Where a drone's arm leaves the body, the canopy has a slot that is open at the bottom so that the canopy can be lifted off. This part closes the slot round the arm.
- Datum: the arm's axis; distances run outward from the craft's centre.
- Arm: a plain round tube of 50 mm that stays in place.
- Slot: 54 mm wide, round over the axis and straight down to the canopy's rim, 43 mm below.
- Canopy wall: 1 mm thick, its outer face 236 mm out at the rim and leaning 3° inward going up.
- Floor plate: its edge, 34 to 36.5 mm below the axis, reaches 231.1 mm out and must be sealed too.
- Rim seals end 27 mm either side of the axis and must find a face to butt against.
- Rinse water, fertiliser dust, sun, and a canopy removed often.
- Quantity: 900 a year.

The slot comes down over this part each time the canopy is closed, so it has to be soft, slippery enough to slide past and watertight at its surface. Moulded EPDM foam with a closed skin gives all three; foam cut from a block would show open cut faces.

The body follows the slot's arch but is 55.4 mm wide, so each flank is squeezed by 0.7 mm. Its bore is 49 mm and stretches over the 50 mm tube, which holds it without glue.

It reaches from 230 to 239 mm out. The floor plate's edge therefore presses 1.1 mm into its back, and the canopy wall stays within its length at every height. Outside the wall a flange, 60 mm wide and 2.7 mm thick, covers the edges of the slot.

The model, in CadQuery:

```python
"""Root collar. Moulded EPDM foam with a closed skin; the canopy's slot squeezes it round the tube."""

import cadquery as cq

CANOPY_RIM = -43
ARM_SLOT_W = 54
COLLAR_BACK, COLLAR_FACE, COLLAR_FLANGE_W, COLLAR_FLANGE_T = 230, 239, 60, 2.7
COLLAR_SQUEEZE = 0.7
TUBE_D = 50


def arch(width, x):
    """An outline across the arm at x, round over the tube and straight down to the canopy's rim."""
    return (
        cq.Workplane("YZ", origin=(x, 0, 0))
        .moveTo(-width / 2, CANOPY_RIM)
        .lineTo(width / 2, CANOPY_RIM)
        .lineTo(width / 2, 0)
        .threePointArc((0, width / 2), (-width / 2, 0))
        .close()
    )


collar = arch(ARM_SLOT_W + 2 * COLLAR_SQUEEZE, COLLAR_BACK).extrude(COLLAR_FACE - COLLAR_BACK)
collar = collar.union(arch(COLLAR_FLANGE_W, COLLAR_FACE).extrude(-COLLAR_FLANGE_T))
bore = (
    cq.Workplane("YZ", origin=(COLLAR_BACK, 0, 0))
    .circle((TUBE_D - 1) / 2)  # stretched over the tube
    .extrude(COLLAR_FACE - COLLAR_BACK)
)

result = collar.cut(bore)
```
